Behind the body of a seabed collector, two rectangular ducts lead muddy water to the outlets. This part closes the underside of one duct.

- It lies between two upright aluminium walls whose inner faces are 311 mm apart.
- It runs 970 mm, from the body's sloping floor to the flange at the duct's end, and is welded to all four neighbours.
- Water pressure inside is about 0.02 bar. When the vehicle is lifted out, the duct may still hold 340 mm of water.
- Crew clean the duct on deck: allow 1 kN on any spot.
- A small camera mount may be welded underneath.
- Grit and nodule fragments slide over the upper face.
- Two a year.

The outline is given by the gap, so the choice left is the plate. It has to weld to aluminium walls in sea water, which points to 5052-H32, laser cut and painted with the whole body.

Trapped water is harmless: 3.4 kPa over a 311 mm span gives 7 MPa in 6 mm plate. The 1 kN spot load decides. Taken on a strip as wide as the span, it gives 42 MPa in 6 mm plate and 94 MPa in 4 mm, where the welded alloy yields at about 90.

So it is a plain rectangle, 311 x 970 x 6 mm. There are no folds, ribs or holes: a rib inside would catch fragments, and the camera's mount is welded on, so nothing pierces the floor.

CAD program (FreeCAD, mm):

```python
"""Duct floor."""

import FreeCAD as App
import Part
from FreeCAD import Vector

BODY_X = 578
BODY_REAR = -830
SKIN = 6
DUCT_IN = 255
DUCT_END = -1800
DUCT_W = BODY_X - DUCT_IN - 2 * SKIN

result = Part.makeBox(DUCT_W, BODY_REAR - DUCT_END, SKIN, Vector(-DUCT_W / 2, DUCT_END, 0))
Part.show(result)
```
